An oil-soaked felt gear wipes the rack of our travel track. Design the pin it turns on, which also has to bring the oil to it. The felt gear is 30 mm wide with a 12.2 mm bore, and turns at up to 350 rpm under very light load.

It hangs below a steel arm, 27 mm thick, with an M8 × 1 thread right through. An oil fitting fills the top 8 mm of that thread and delivers oil downward. The gear must stay within about 1.5 mm of the arm's underside, spin freely and come off from below with an ordinary spanner when the felt is worn. Make 40 a year.

The pin screws into the arm from below and carries the felt gear between its head and the arm. I turn it from hexagon bar in free-cutting steel, so the 18 mm hexagon is already there for the spanner, and zinc plate it.

The journal is 12 mm in diameter, 0.2 mm under the felt's bore, and 31.5 mm long. That gives the 30 mm gear 1.5 mm of end play when the shoulder is tight against the arm. The head is 5 mm thick.

Above the shoulder the M8 × 1 end reaches 13 mm up. The oil fitting comes down to 19 mm, so 6 mm of open thread remains between them for the oil. A 6.5 mm undercut lets the shoulder seat fully. Oil runs down a 3.5 mm bore, 26 mm deep, and out through a 2 mm cross hole 11 mm below the shoulder, inside the felt. The bore stays blind, so the oil cannot run out through the head.

The part in CadQuery (millimetres):

```python
"""Felt axle."""

import math

import cadquery as cq

PINION_W = 30
AXLE_D, AXLE_L, AXLE_FLATS, AXLE_HEAD, AXLE_THREAD, AXLE_RELIEF, AXLE_BORE, AXLE_PORT = 12, PINION_W + 1.5, 18, 5, 13, (6.5, 3.15), 3.5, 2
AXLE_PORT_Z = -11
AXLE_WAY = AXLE_THREAD - AXLE_PORT_Z + AXLE_PORT

neck, groove = AXLE_RELIEF
head = (
    cq.Workplane("XY")
    .workplane(offset=-AXLE_L)
    .polygon(6, AXLE_FLATS / math.cos(math.pi / 6))
    .extrude(-AXLE_HEAD)
)
shaft = (
    cq.Workplane("XZ")
    .polyline([(0, -AXLE_L), (AXLE_D / 2, -AXLE_L), (AXLE_D / 2, 0), (neck / 2, 0), (neck / 2, groove), (4, groove), (4, AXLE_THREAD - 1),
               (3, AXLE_THREAD), (0, AXLE_THREAD)])
    .close()
    .revolve(360, (0, 0, 0), (0, 1, 0))
)
port = (
    cq.Workplane("YZ", origin=(0, 0, AXLE_PORT_Z))
    .circle(AXLE_PORT / 2)
    .extrude(AXLE_D, both=True)
)
axle = (
    head.union(shaft)
    .faces(">Z")
    .workplane(origin=(0, 0, AXLE_THREAD))
    .hole(AXLE_BORE, AXLE_WAY)  # oil way
    .cut(port)
)

result = axle
```
